Foam pushes the two plates of a gel cassette apart with 10 to 12 N at their top edges, and this part holds them at 11.2 mm over their outer faces. Take the middle of the top edges as datum. The front plate carries a pivot with a 3.2 mm shoulder at x = -16, 7 mm down, whose 9 mm head stands 1.85 mm off the plate. The rear plate has two dents, 3.6 mm wide and 0.3 mm deep with 15 degree flanks, at x = +10 and -42, 3 mm down. Ribs on both plates begin 20 mm down, and guides stand at x = ±54 when it is shut. It slides 52 mm toward -x at 5 to 15 N, then swings clear, stays on the front plate, and takes a 50 N tug at its stops, wet; 6,000 a year.

A channel over both edges takes the foam's push in its cheeks. It is moulded in acetal, which slides well on the plates and flexes enough for a small pip to strip off the core.

- **Channel:** 11.2 wide under the roof, with a 1.6 roof, 1.5 cheeks and a total height of 16. The cheeks flare at their lips to find the plates.
- **Lock:** the roof is 75.5 long. Shut, it lies on both sides of the pivot and cannot swing. Slid 52, it ends 9.5 short of the pivot and is free.
- **Slot:** the front cheek runs on to 94 as a tail. Its slot is 3.5 wide and stops the shoulder at both ends.
- **Pip:** 3.2 wide and 0.25 high, inside the rear cheek. To leave a dent it must draw the plates together. At friction 0.25 (14°) that takes 11 x (0.25 + tan 29°) = 8.9 N, then about 5.5 N running.

A 50 N tug loads the slot's end to 50 / (3.2 x 1.5) = 10 MPa.

The model, in CadQuery:

```python
"""Latch. A channel over both plates; its front cheek runs on as a slotted tail, and its rear cheek is raked back. x = 0 is its -x end, which lies at x = -49 from the brief's datum when shut; z = 0 is the roof's underside, 0.3 above the plates' top edges."""

from math import radians, tan
import cadquery as cq

LONG_DRAFT = 0.5
SHUT_DRAFT = 3
PLATE_H = 103
PLATE_T = 3
GAP = 5.2
OUTER = GAP / 2 + PLATE_T
PIN_X, PIN_Z = -16, PLATE_H - 7
SHOULDER_D = 3.2
LATCH_X, ROOF_L, LATCH_L, LATCH_H, LATCH_T, TAIL_R = -49, 75.5, 94, 16, 1.6, 2
STROKE, LATCH_SLOT, ROOF_GAP, REAR_RAKE = 52, 3.5, 0.3, 30
LEAD_IN_W, LEAD_IN_H = 0.6, 1.8
CHEEK_Y = OUTER  # the pads press the plates against the cheeks
DETENT_X = 10
DETENT_Z = PLATE_H - 3
PIP_D = 3.2
PIP_H = 0.25
PIP_FLANK = 15
PIP_RAMP = PIP_H / tan(radians(PIP_FLANK))


def slope(degrees_):
    return tan(radians(degrees_))


w, drop = CHEEK_Y, LATCH_H - LATCH_T
lean, rake = drop * slope(LONG_DRAFT), drop * slope(SHUT_DRAFT)

half = [(w, 0), (w + (drop - LEAD_IN_H) * slope(LONG_DRAFT), LEAD_IN_H - drop), (w + lean + LEAD_IN_W, -drop),
        (w + LATCH_T + lean / 2, -drop), (w + LATCH_T - lean, LATCH_T)]
channel = (
    cq.Workplane("YZ")
    .polyline(half + [(-y, z) for y, z in reversed(half)]).close()
    .extrude(LATCH_L)
    .edges("|X").edges(">Z").fillet(LATCH_T - 0.3)
)
side = (
    cq.Workplane("XZ")
    .polyline([(0, -drop), (LATCH_L, -drop), (LATCH_L - rake, 0), (ROOF_L, 0), (ROOF_L, LATCH_T), (rake, LATCH_T), (rake, 0)]).close()
    .extrude(2 * w, both=True)
    .edges("|Y").edges(">>X[-2]").fillet(TAIL_R)
)
rear = (
    cq.Workplane("XZ")
    .polyline([(ROOF_L - drop * slope(REAR_RAKE), -drop), (LATCH_L, -drop), (LATCH_L, 0), (ROOF_L, 0)]).close()
    .extrude(-2 * w)
)
slot = (
    cq.Workplane("XZ")
    .center(PIN_X - LATCH_X + STROKE / 2, PIN_Z - PLATE_H - ROOF_GAP)
    .slot2D(STROKE + SHOULDER_D, LATCH_SLOT)
    .extrude(2 * w)
)

# A pip inside the rear cheek: to leave its dent, it must draw the plates together against the pads
pip = cq.Solid.makeCone(
    PIP_D / 2 + PIP_RAMP, PIP_D / 2 - PIP_RAMP, 2 * PIP_H,
    pnt=cq.Vector(DETENT_X - LATCH_X, w + PIP_H, DETENT_Z - PLATE_H - ROOF_GAP),
    dir=cq.Vector(0, -1, 0),
)

result = channel.intersect(side).cut(rear).cut(slot).union(cq.Workplane(obj=pip))
```
